- Sits inside a caster wheel, between its two ball bearings, and passes the axle bolt's clamp force from one inner ring to the other.
- Bearings: 608, 8 × 22 × 7 mm. The shoulders that seat their outer rings are 26 mm apart.
- Axle: a plain M8 bolt through both bearings.
- The inner rings' faces are about 12.5 mm across; the seals begin outside that.
- Room: the wheel turns round the piece, with an 18 mm bore.
- Clamp force: 5 kN.
- Splash and dust can reach it; nobody will grease or paint it.
- Yearly need: 2.

Without this piece, tightening the axle would push the inner rings together and load the balls sideways. It must therefore be as long as the distance between the outer rings' shoulders: 26 mm. The bearings then run free under the full 5 kN of clamp force.

The outside is 12 mm, so the ends press on the inner rings alone and stay off the seals, with 3 mm left to the turning wheel. The bore is 8.2 mm, which slides over the bolt and stays nearly central on it.

At the chamfered ends that leaves a ring of 41 mm². At 5 kN it carries 121 MPa, within what 303 stainless steel bears. That steel can yield from about 190 MPa, here 8 kN, and an M8 bolt can pull harder than that. The spacer would then shorten and the balls be loaded sideways after all, so tighten the nut with a torque wrench: about 8 N m, on top of any drag in its thread, gives 5 kN. Stainless needs no coating, which would add thickness to the faces that set the length, and this grade cuts cleanly. Both ends are faced on the lathe, and small chamfers keep burrs off the bearings.

The model, in FreeCAD:

```python
"""Hub spacer."""

import FreeCAD as App
import Part
from FreeCAD import Vector

B608 = (8, 22, 7)
CASTER_HUB_W = 20


def make_hub_spacer():
    length = 2 * (CASTER_HUB_W - B608[2])
    outside = Part.makeCylinder(12 / 2, length)
    inside = Part.makeCylinder(8.2 / 2, length)
    piece = outside.cut(inside)
    rims = [e for e in piece.Edges if isinstance(e.Curve, Part.Circle)]
    return piece.makeChamfer(0.3, rims)


result = make_hub_spacer()
Part.show(result)
```
